- One plate at each rear corner of a towing truck's welded tube frame joins a drive wheel's bracket, a handle socket and a rear panel to the frame.
- Datum: x outward from the truck's centre line, y aft from its middle; tube undersides in one plane.
- Tubes: a side rail at x 272 to 292, cross members at y 180 to 200 and 358 to 378.
- Drive bracket, from below: M8 screws at x 123.5 and 149.5, y 220 and 350; 5 mm dowels at x 136.5, y 220 and 350. Its feet span x 111.5 to 161.5.
- Handle socket: 31.75 mm tube, upright through (252, 396).
- Rear panel, from below: M6 at (135, 394) and (205, 394).
- Wheel load: 850 N upward at x 245. Both wheels must stand parallel.
- Room: x from 107; the cover's inner corner has radius 41 about (257, 407). The tyre's top is 29 mm below the tubes.
- Keep it light. 600 a year.

The wheel stands well outboard of its bracket, so it pries on the screws. About the bracket's outer edge, 850 N × 83.5 mm = 71 N m, which puts roughly 850 N on each inner M8.

A 7.94 mm plate of S235 gives an M8 thread six turns, so no nuts are needed above it. It welds readily to the tubes. The outline is laser cut, 178 x 252 mm, and overlaps the side rail and both cross members.

Threads and dowel holes are made after welding, with both plates in one jig, because weld shrinkage would otherwise turn the wheels out of line. All holes go right through, so the same plate turned over serves the other side.

Two windows between the cross members take out about 1 kg. The outer rear corner is rounded to 30 mm, as a sharp one would leave no gap to the cover. The socket's hole has 0.2 mm of play all round for welding.

The part in CadQuery (millimetres):

```python
"""Corner plate. Carries a drive bracket, a handle socket and a rear panel."""

import cadquery as cq

T0 = 7.94
SIDES = (1, -1)  # either side of a hole pattern's middle
PAD_X = (108, 286)
PAD_Y = (184, 436)
SOCKET_D = 31.75
TYRE_W = 50
WHEEL_X = 245
WHEEL_Y = 285
RIM_LIP = 2
RIM_Z = 37  # half the width of the wheel's rim
TYRE_Z = RIM_Z - RIM_LIP - TYRE_W / 2
INNER_BEARING_Z = -43
TRACK_L = 30.5
BRAKE_Z = INNER_BEARING_Z - TRACK_L
BLOCK_L = 50
BLOCK_BOLTS = (36, 26)
BRACKET_BOLT = 65
DOWEL_D = 5
HUB_X = WHEEL_X - TYRE_Z
BLOCK_X = HUB_X + BRAKE_Z - BLOCK_L / 2
REAR_X, REAR_BOLTS = (118, 222), [(135, 394), (205, 394)]
POST_X = 252
POST_Y = 396


def grid(dx, dy, x=0, y=0):
    """The corners of a hole pattern; a pitch of 0 gives one row."""
    return sorted({(x + i * dx / 2, y + j * dy / 2) for i in SIDES for j in SIDES})


BRACKET_BOLTS, BRACKET_DOWELS = [grid(pitch, 2 * BRACKET_BOLT, BLOCK_X, WHEEL_Y) for pitch in (BLOCK_BOLTS[1], 0)]

plate = (
    cq.Workplane("XY")
    .center(sum(PAD_X) / 2, sum(PAD_Y) / 2)
    .rect(PAD_X[1] - PAD_X[0], PAD_Y[1] - PAD_Y[0])
    .extrude(T0)
    .edges("|Z and >X and >Y")
    .fillet(30)
)

for x, y, width, height in (
    (PAD_X[0], PAD_Y[1], 2 * (REAR_X[1] - PAD_X[0]), 60),
    (226, WHEEL_Y - 5, 80, 146),
    (BLOCK_X + 10, WHEEL_Y, 48, 96),
):
    plate = plate.cut(
        cq.Workplane("XY").center(x, y).rect(width, height).extrude(T0).edges("|Z").fillet(12)
    )

for d, places in (
    (SOCKET_D + 2 * 0.2, [(POST_X, POST_Y)]),
    (8, BRACKET_BOLTS),
    (DOWEL_D, BRACKET_DOWELS),
    (6, REAR_BOLTS),
):
    plate = plate.faces(">Z").workplane(origin=(0, 0, 0)).pushPoints(places).hole(d)

result = plate
```
